A prosthetic hand has a hard shell over its palm, with an opening where the thumb moves. Design the soft cover that closes it and gives the palm its grip.

- The thumb swings 68 degrees sideways and flexes 40 degrees. A detent holds the swing with only 0.25 Nm, so the cover must pull back with less.
- Round the thumb, 26 mm from its flexing pivot, runs a groove 1.1 mm deep and at least 2.6 mm wide.
- The palm shell is 1.4 mm thick and has 3 mm holes. Measured from the wrist's centre, with x toward the little finger and y away from the fingers, two are at x, y = (-11, -53) and (19, -50). Five more run along each side edge from y = -56.5, every 10.5 mm, 3.6 mm to the palm side of the shell's seam with the hand's back cover.
- The thumb's flexing pivot is at x, y = (-13.5, -23.5), 23 mm from the wrist's centre toward the palm side. The open thumb points toward the fingers and leans 36 degrees out of the palm. It swings about an axis along y, 9 mm below that pivot.
- In front the cover closes on the chassis, the 69 mm wide aluminium block that carries the fingers.
- It goes on last, and comes off for service without harm.
- Sweat, sunlight, crumbs and splashes.
- 1,000 a year.

Every joint between palm and thumb cover would be a place for crumbs, so both are one moulding in soft chloroprene rubber, which stands sweat and sunlight. It is pressed between two mould halves round a loose core, and stretched off the core afterwards.

The wall is 1.3 mm on the palm and 1.15 mm on most of the thumb's sleeve, where stretch costs force. At 40 Shore A the swung thumb is pulled back with an estimated 0.15 Nm, below the detent's 0.25. If the rubber clings to the shell, the pull could rise to about that limit, so this needs a trial.

Twelve studs with barbs 4 mm across button into the 3 mm holes. They hold without glue and pull out for service. Inside the cuff a 2.4 mm bead is moulded 0.3 mm tighter than the groove's floor, so it grips the thumb. The front opening is moulded 0.2 mm inside the chassis's outline, so it lies tight on it.

Seven tapering ribs across the palm give grip. The sleeve has two such ribs on each flank, and the palm's flat side has six shallow grooves.

CAD program (CadQuery, mm):

```python
"""Gaiter. One moulding covers the palm and the thumb's root. It goes on last, and folds back for service: a fingertip presses each stud home from outside.
The wrist's centre is at (0, 0, 29). X points toward the little finger, Y away from the fingers, Z out of the palm."""

import math
import cadquery as cq

DRAFT = 1.5
WRIST_Z = 29.0
CHASSIS_FRONT = -80.0
CHASSIS_BACK = -60.6
CHASSIS = [(-34.6, 24.0, 2.0), (-34.8, 9.8, 9.0), (-12.0, 4.8, 40.0), (14.0, 4.8, 40.0), (34.8, 8.2, 10.0), (34.6, 20.5, 2.0),
           (30.3, 20.5, 1.7), (30.3, 31.5, 5.0), (18.7, 31.5, 4.0), (18.7, 24.0, 1.7), (15.0, 24.0, 1.7), (14.6, 28.7, 1.5),
           (3.5, 28.5, 1.5), (3.0, 24.0, 1.7), (-1.0, 24.0, 1.7), (-1.9, 28.5, 1.5), (-13.2, 29.0, 1.2), (-13.8, 25.6, 1.7),
           (-17.8, 25.6, 1.7), (-18.6, 35.0, 5.0), (-30.0, 35.0, 5.0), (-30.0, 24.0, 1.7)]
PALM = [(-68.3, -34.8, 34.8, 4.0, 31.4, 18.0, 3.0, 2.8, 4.6, 7.0, 0.15, 4.0, 5),
        (-67.5, -35.6, 35.6, 3.2, 33.2, 18.0, 3.0, 2.8, 4.6, 7.0, 0.14, 4.0, 7),
        (-65.0, -36.2, 36.0, 2.5, 35.6, 18.0, 3.0, 2.7, 4.4, 7.0, 0.12, 4.0, 9),
        (-56.0, -36.2, 35.4, 0.9, 40.0, 18.3, 3.0, 2.55, 3.9, 7.0, 0.08, 3.0, 12),
        (-44.0, -35.8, 34.0, 0.0, 44.0, 19.2, 3.1, 2.45, 3.4, 6.5, 0.05, 1.5, 13),
        (-30.0, -35.0, 31.6, 0.0, 47.0, 21.0, 3.1, 2.35, 3.1, 5.5, 0.03, 0.0, 13),
        (-20.0, -33.6, 29.2, 0.1, 48.6, 23.0, 3.0, 2.2, 2.9, 4.2, 0.02, 0.0, 11),
        (-12.0, -30.4, 26.8, 1.1, 49.8, 25.5, 2.7, 2.15, 2.7, 3.2, 0.01, 0.0, 7),
        (-7.0, -26.4, 24.6, 3.3, 50.5, 27.6, 2.25, 2.05, 2.35, 2.55, 0.0, 0.0, 4),
        (-4.1, -23.2, 23.2, 5.8, 51.0, 29.0, 2.05, 2.05, 2.1, 2.25, 0.0, 0.0, 2)]
GAITER_T = 1.3
BOOT_T = 1.15
PALM_SHELL_T = 1.4
STUDS, STUD_D, STUD_BARB = [(-11.0, -53.0), (19.0, -50.0)], 3.0, 0.5  # the gaiter buttons into the palm shell
HEM_STUDS, HEM_FIRST, HEM_PITCH, HEM_RISE = 5, -56.5, 10.5, 3.6  # a row of such studs holds each side edge
TONGUE_H = 1.2
RIBS = [[(-33.5, -60.0), (-5.0, -62.4), (29.0, -55.6)], [(-33.5, -54.8), (-4.0, -57.4), (28.5, -51.4)],
        [(-33.0, -49.6), (-3.0, -52.6), (28.0, -47.2)], [(-33.0, -44.4), (-2.0, -48.0), (27.0, -42.8)],
        [(4.5, -41.8), (15.0, -41.0), (26.5, -38.2)], [(8.0, -36.2), (17.0, -35.6), (25.5, -33.4)],
        [(-24.5, -41.0), (-28.5, -40.4), (-32.5, -39.2)]]
RIB_TAPER = [0.8, 0.9, 1.0, 1.0, 1.0, 1.0, 0.95, 0.9, 0.85, 0.8, 0.75, 0.7, 0.6, 0.5, 0.4]  # its radius from root to tip
RIB_SUNK = (0.45, 1.15)  # how deep its axis lies, in radii: along it, at its ends
FLANK_GROOVES, GROOVE_W, GROOVE_DEPTH = 6, 2.2, 0.45
GROOVE_ENDS = [(-57.0, 30.0, 5.1, 0.9), (-54.0, 22.0, 5.2, 0.6)]  # the first one's upper and lower end: y, z and the step to the next
BOOT = [(-45.0, 46.4, -5.6, 53.0, -25.2, 6.8, 2.0, 3.0, 0.12, 3.8),
        (-44.0, 51.5, -3.8, 58.0, -24.2, 6.0, 2.0, 3.0, 0.06, 3.8),
        (-41.4, 57.0, -4.4, 63.5, -24.6, 3.6, 2.1, 2.8, 0.0, 3.0),
        (-41.5, 60.0, -9.0, 70.6, -25.3, 0.4, 2.3, 2.4, 0.0, 0.4),
        (-43.2, 62.1, -18.6, 75.8, -25.2, -1.4, 2.3, 2.3, 0.0, 0.0),
        (-45.4, 64.0, -26.3, 81.9, -25.1, -1.9, 2.3, 2.3, 0.0, 0.0),
        (-48.5, 66.9, -33.6, 87.4, -24.9, -2.1, 2.3, 2.3, 0.0, 0.0)]
BOOT_CREASES = [0, 0.35, 0, -0.35, 0.1, 0.4, 0, -0.25, 0, 0.1, *[0] * 12]  # ring by ring, from the foot to the cuff
BOOT_SPOKES, HEEL_SIDE, FOOT_FLARE, FOOT_SUNK = 24, 42, (3.6, 0.3), 0.3  # the foot flares into the palm: in front and at the sides, behind
BOOT_RIBS = [[(-17.5, 73.4), (-26.0, 68.0), (-36.0, 63.6)], [(-26.5, 80.2), (-32.0, 73.6), (-40.0, 66.4)]]  # such ribs fan over both its flanks: y and z
CUFF_GROOVE, CUFF_BEAD, CUFF_GRIP = (24.6, 27.6, 1.1), 2.4, 0.3  # the cuff's bead is stretched into a square groove round the thumb
SWING_X = -13.5
SWING_Z = 43.0
THUMB_Y = -23.5
THUMB_RISE = 9.0
THUMB_ANGLE = 36
THUMB = [(10.0, -1.7, 20.2, 9.8, 2.3), (20.0, -1.7, 21.2, 10.2, 2.3), (30.0, -1.4, 21.5, 10.2, 2.3), (42.0, -0.3, 20.5, 9.4, 2.1),
         (57.0, 0.4, 18.8, 8.7, 2.15), (65.0, 0.8, 18.6, 8.6, 2.4), (70.5, 1.2, 18.2, 8.6, 2.5)]

WISHBONE = cq.Location((SWING_X, THUMB_Y, SWING_Z), (0, 0, 1), -90)
THUMB_AT = WISHBONE * cq.Location((0, 0, THUMB_RISE), (0, 1, 0), -THUMB_ANGLE)


def contour(workplane, corners):
    """Draws a polygon of corners (x, y, radius)."""
    points, arcs = [cq.Vector(c[0], c[1], 0) for c in corners], []
    for k, (p, corner) in enumerate(zip(points, corners)):
        u, v = (points[k - 1] - p).normalized(), (points[(k + 1) % len(points)] - p).normalized()
        half, r = math.acos(u.dot(v)) / 2, corner[2]
        arc = (p + u * (r / math.tan(half)), p + (u + v).normalized() * (r / math.sin(half) - r), p + v * (r / math.tan(half)))
        arcs.append([(q.x, q.y) for q in arc])
    workplane = workplane.moveTo(*arcs[-1][2])
    for start, middle, end in arcs:
        workplane = workplane.lineTo(*start).threePointArc(middle, end)
    return workplane.close()


def arch(a, b, up, fullness, lean=0.0, fullness_b=None, slope_b=DRAFT, spans=12):
    """Half a section from a to b that rises by the vector up. Fullness 2 is an ellipse; lean lifts the side of a; the side of b may have its own fullness and slope."""
    a, b, up = cq.Vector(a), cq.Vector(b), cq.Vector(up)
    centre, half = (a + b) * 0.5, (a - b) * 0.5
    width, height = half.Length, up.Length
    inward = [half.normalized() * (math.tan(math.radians(slope)) * height) for slope in (DRAFT, slope_b)]
    fine = []
    for k in range(121):
        c, s = math.cos(k * math.pi / 120), math.sin(k * math.pi / 120)
        power = 2 / (fullness_b if fullness_b and c < 0 else fullness)
        wide, high = math.copysign(abs(c) ** power, c), s ** power if 0 < k < 120 else 0
        fine.append((wide, high * (1 + lean * wide)))
    run = [0]
    for p, q in zip(fine, fine[1:]):
        run.append(run[-1] + math.hypot((q[0] - p[0]) * width, (q[1] - p[1]) * height))
    points = [a]
    for k in range(1, spans):
        target = run[-1] * k / spans
        i = max(n for n, length in enumerate(run) if length <= target)
        t = (target - run[i]) / (run[i + 1] - run[i])
        wide, high = (p + (q - p) * t for p, q in zip(fine[i], fine[i + 1]))
        points.append(centre + (half - inward[wide < 0] * high) * wide + up * high)
    ways = [(up * way - side).normalized() * (run[-1] / spans) for way, side in zip((1, -1), inward)]
    return cq.Edge.makeSpline([*points, b], tangents=ways, parameters=list(range(spans + 1)), scale=False)


def even(rows, count):
    """Rows at even steps, on curves that pass through the given ones without overshoot."""
    steps = [math.hypot(b[0] - a[0], max(abs(v - u) for u, v in zip(a[1:4], b[1:4]))) for a, b in zip(rows, rows[1:])]
    rates = [[(v - u) / h for u, v in zip(a, b)] for a, b, h in zip(rows, rows[1:], steps)]
    slopes = [rates[0], *([2 * p * q / (p + q) if p * q > 0 else 0 for p, q in zip(a, b)] for a, b in zip(rates, rates[1:])), rates[-1]]
    out = []
    for i in range(count):
        s, k = i * sum(steps) / (count - 1), 0
        while k < len(steps) - 1 and s > steps[k]:
            s, k = s - steps[k], k + 1
        t, h = s / steps[k], steps[k]
        out.append([(1 + 2 * t) * (1 - t) ** 2 * a + t * (1 - t) ** 2 * h * p + t * t * (3 - 2 * t) * b + t * t * (t - 1) * h * q
                    for a, b, p, q in zip(rows[k], rows[k + 1], slopes[k], slopes[k + 1])])
    return out


def digit_body(rows):
    """A finger or thumb along X through rows (x, z0, z1, half width, fullness)."""
    wires = []
    for x, z0, z1, half, fullness in even(rows, 26):
        a, b = (x, 0, z0), (x, 0, z1)
        wires.append(cq.Wire.assembleEdges([arch(a, b, (0, half, 0), fullness), arch(b, a, (0, -half, 0), fullness)]))
    return cq.Solid.makeLoft(wires)


def palm_rows(inset=0.0, front=0.0, rear=0.0):
    """The palm's sections, so far inside the skin, with its two ends moved along y."""
    rows = []
    for k, row in enumerate(PALM):
        before, after = PALM[max(k - 1, 0)], PALM[min(k + 1, len(PALM) - 1)]
        steep = [math.hypot(1, (after[i] - before[i]) / (after[0] - before[0])) if k > 2 else 1 for i in range(5)]
        y = row[0] + front * max(1 - k / 3, 0) + rear * (k == len(PALM) - 1)
        rows.append((y, *(row[i] + inset * steep[i] * (1 if i % 2 else -1) for i in range(1, 5)), *row[5:]))
    return even(rows, 30)


def palm_body(inset=0.0, front=0.0, rear=0.0, past=0.0):
    """The palm above its seam; past lets it reach over the seam."""
    wires = []
    for y, x0, x1, _, palm, seam, _, _, palm_index, palm_little, lean, slant, flank in palm_rows(inset, front, rear):
        z = seam - past
        a, b = (cq.Vector(x, y + x * math.tan(math.radians(slant)), z) for x in (x0, x1 + past * math.tan(math.radians(flank))))
        bow = arch(a, b, (0, 0, palm - z), palm_index, lean, palm_little, flank, 18)
        wires.append(cq.Wire.assembleEdges([bow, cq.Edge.makeLine(b, a)]))
    return cq.Solid.makeLoft(wires)


def on_skin(body, start, way):
    """Where the line from start, inside a body, first leaves it along way; and the normal there."""
    face = body.facesIntersectedByLine(start, way, direction="AlongAxis")[0]
    pieces = cq.Edge.makeLine(start, start + way * 100).split(face)
    spots = [cq.Vector(*vertex.toTuple()) for vertex in pieces.Vertices()]
    spot = min((s for s in spots if (s - start).Length > 1e-5), key=lambda s: (s - start).Length)
    return spot, face.normalAt(spot).normalized()


def boot_rings(palm):
    """The boot's skin as rings of points: its foot curves out of the palm, and light creases run round its lower half."""
    rings = []
    for (y0, z0, y1, z1, x0, x1, front, rear, rise, heel), crease in zip(even(BOOT, len(BOOT_CREASES)), BOOT_CREASES):
        a, b, ring = cq.Vector((x0 + x1) / 2, y0, z0), cq.Vector((x0 + x1) / 2, y1, z1), []
        for angle in range(0, 360, 360 // BOOT_SPOKES):
            c, s = math.cos(math.radians(angle)), math.sin(math.radians(angle))
            fullness = rear if c > 0 else front
            size = 2 * (abs(c) ** fullness + abs(s) ** fullness) ** (1 / fullness)
            spoke = ((b - a) * c + cq.Vector(1, 0, rise) * ((x1 - x0) * s)) * (1 / size)
            bulge = cq.Vector(heel * math.cos(math.radians(angle - HEEL_SIDE) / 2) ** 16, 0, 0)
            ring.append((a + b) * 0.5 + spoke + spoke.normalized() * crease + bulge)
        rings.append(ring)
    feet, up = [], cq.Vector(0, 0, 1)
    for n, top in enumerate(rings[0]):
        outward = up.cross(rings[0][(n + 1) % BOOT_SPOKES] - rings[0][n - 1]).normalized()
        flare = FOOT_FLARE[0] + (FOOT_FLARE[1] - FOOT_FLARE[0]) * max(outward.y, 0) ** 2
        rim, corner = (on_skin(palm, cq.Vector(top.x, top.y, WRIST_Z) + outward * out, up)[0] for out in (flare, 0))
        feet.append(cq.Edge.makeBezier([rim - up * FOOT_SUNK, corner, top]))
    return [[foot.positionAt(t) for foot in feet] for t in (0, 0.35, 0.7)] + rings


def boot_body(rings, inset=0.0):
    """The boot from inside the palm to its cuff on the thumb. A room runs past both ends, and leaves a wall that thickens into the foot."""
    lines = []
    cuff = (rings[-1][BOOT_SPOKES // 2] - rings[-1][0]).cross(cq.Vector(1, 0, 0)).normalized()
    centre = sum(rings[0], cq.Vector(0, 0, 0)) * (1 / BOOT_SPOKES)
    for n in range(BOOT_SPOKES):
        points = []
        for k, ring in enumerate(rings):
            last, wall = k == len(rings) - 1, inset * max(1.3 - 0.1 * k, 1)
            up = cuff if last else (rings[k + 1][n] - ring[n]).normalized()
            if 0 < k and not last:
                up = up + (ring[n] - rings[k - 1][n]).normalized()
            points.append(ring[n] - up.cross(ring[(n + 1) % BOOT_SPOKES] - ring[n - 1]).normalized() * wall + cuff * (0.5 * inset * last))
        points[0] = points[0] - cq.Vector(0, 0, inset * 0.8)
        root = cq.Edge.makeLine(cq.Vector((points[0].x + centre.x) / 2, (points[0].y + centre.y) / 2, WRIST_Z - inset), points[0])
        lines.append(cq.Wire.assembleEdges([root, cq.Edge.makeSpline(points, parameters=list(range(len(rings))))]))
    loft = cq.Solid.makeLoft([*lines, lines[0]])
    skin = [face for face in loft.Faces() if any(edge.IsClosed() for edge in face.Edges())]
    ends = sorted((edge for edge in loft.Edges() if edge.IsClosed()), key=lambda edge: edge.startPoint().z)
    caps = [cq.Face.makeFromWires(cq.Wire.assembleEdges([end])) for end in (ends[0], ends[-1])]
    return cq.Solid.makeSolid(cq.Shell.makeShell([caps[0], *skin, caps[1]]))


def thumb_inset(wall):
    rows = [(x, z0 + wall, z1 - wall, half - wall, fullness) for x, z0, z1, half, fullness in THUMB]
    return digit_body([(rows[0][0] - 1, *rows[0][1:]), *rows[1:-1], (rows[-1][0] + 1, *rows[-1][1:])])


def chassis_window(play):
    """The opening at the gaiter's front that the chassis fills; a negative play makes it tight."""
    front = cq.Workplane("XZ", origin=(0, CHASSIS_FRONT, 0))
    return contour(front, CHASSIS).offset2D(play).extrude(CHASSIS_FRONT - (CHASSIS_BACK + 0.2))


def hem_studs(lining):
    """Where the studs of the gaiter's side edges come through the palm shell, and the way out."""
    studs = []
    for y in (HEM_FIRST + k * HEM_PITCH for k in range(HEM_STUDS)):
        seam = min(palm_rows(), key=lambda row: abs(row[0] - y))[5]
        for way in (cq.Vector(-1, 0, 0), cq.Vector(1, 0, 0)):
            studs.append((on_skin(lining, cq.Vector(0, y, seam + HEM_RISE), way)[0], way))
    return studs


def tapered_rib(body, line, way):
    """A round rib, half sunk in a body's skin over the arc through three points inside it; both its ends dive into the skin."""
    arc, rings = cq.Edge.makeThreePointArc(*(cq.Vector(*p) for p in line)), []
    marks = [on_skin(body, arc.positionAt(k / (len(RIB_TAPER) - 1)), cq.Vector(*way)) for k in range(len(RIB_TAPER))]
    for k, ((spot, normal), r) in enumerate(zip(marks, RIB_TAPER)):
        before, after = marks[max(k - 1, 0)][0], marks[min(k + 1, len(marks) - 1)][0]
        sunk = RIB_SUNK[k in (0, len(marks) - 1)]
        plane = cq.Plane(spot - normal * (r * sunk), normal * -1, normal.cross((after - before).cross(normal)))
        rings.append(cq.Workplane(plane).circle(r).val())
    return cq.Solid.makeLoft(rings)


def flank_grooves():
    grooves = cq.Workplane("YZ", origin=(20, 0, 0))
    for k in range(FLANK_GROOVES):
        (y0, z0), (y1, z1) = ((y + k * dy, z + k * dz) for y, z, dy, dz in GROOVE_ENDS)
        length, angle = math.hypot(y1 - y0, z1 - z0) + GROOVE_W, math.degrees(math.atan2(z1 - z0, y1 - y0))
        grooves = grooves.moveTo((y0 + y1) / 2, (z0 + z1) / 2).slot2D(length, GROOVE_W, angle)
    return grooves.extrude(20).cut(palm_body(GROOVE_DEPTH))


def gaiter_outside(palm, boot):
    outside = cq.Workplane(obj=palm).union(boot)
    body = outside.val()
    ribs = [tapered_rib(body, [(x, y, WRIST_Z) for x, y in line], (0, 0, 1)) for line in RIBS]
    boot_ribs = [tapered_rib(boot, [(SWING_X, y, z) for y, z in line], (side, 0, 0)) for line in BOOT_RIBS for side in (-1, 1)]
    return (
        outside
        .union(cq.Workplane().newObject(ribs))
        .union(cq.Workplane().newObject(boot_ribs))
        .cut(flank_grooves())
    )


def cuff_bead():
    """The ring inside the cuff that fills the thumb's groove"""
    near, far, depth = CUFF_GROOVE
    bead = (
        cq.Workplane("YZ", origin=((near + far - CUFF_BEAD) / 2, 0, 0))
        .center(0, 10)
        .rect(26, 28)
        .extrude(CUFF_BEAD)
        .cut(thumb_inset(depth + CUFF_GRIP))
    )
    return bead.val().moved(THUMB_AT)


def gaiter_room(rings):
    r, up = STUD_D / 2, cq.Vector(0, 0, 1)
    stud = (
        cq.Workplane("XZ")
        .polyline([(0, -1.6), (r - 0.3, -1.6), (r + STUD_BARB, -0.8), (r + STUD_BARB, -0.5), (r, -0.5), (r, 4), (0, 4)])
        .close()
        .revolve(360, (0, 0, 0), (0, 1, 0))
        .val()
    )
    lining = palm_body(GAITER_T + PALM_SHELL_T, 0, 0.5, TONGUE_H + 0.5)
    spots = [*((on_skin(lining, cq.Vector(x, y, WRIST_Z), up)[0], up) for x, y in STUDS), *hem_studs(lining)]
    studs = [stud.moved(cq.Plane(at, normal=outward).location) for at, outward in spots]
    return (
        cq.Workplane(obj=palm_body(GAITER_T, GAITER_T, 0.5, 1.0))
        .union(boot_body(rings, BOOT_T))
        .cut(cuff_bead())
        .cut(cq.Workplane().newObject(studs))
    )


palm = palm_body()
rings = boot_rings(palm)

gaiter = (
    gaiter_outside(palm, boot_body(rings))
    .cut(gaiter_room(rings))
    .cut(chassis_window(-0.2))
)

result = gaiter
```
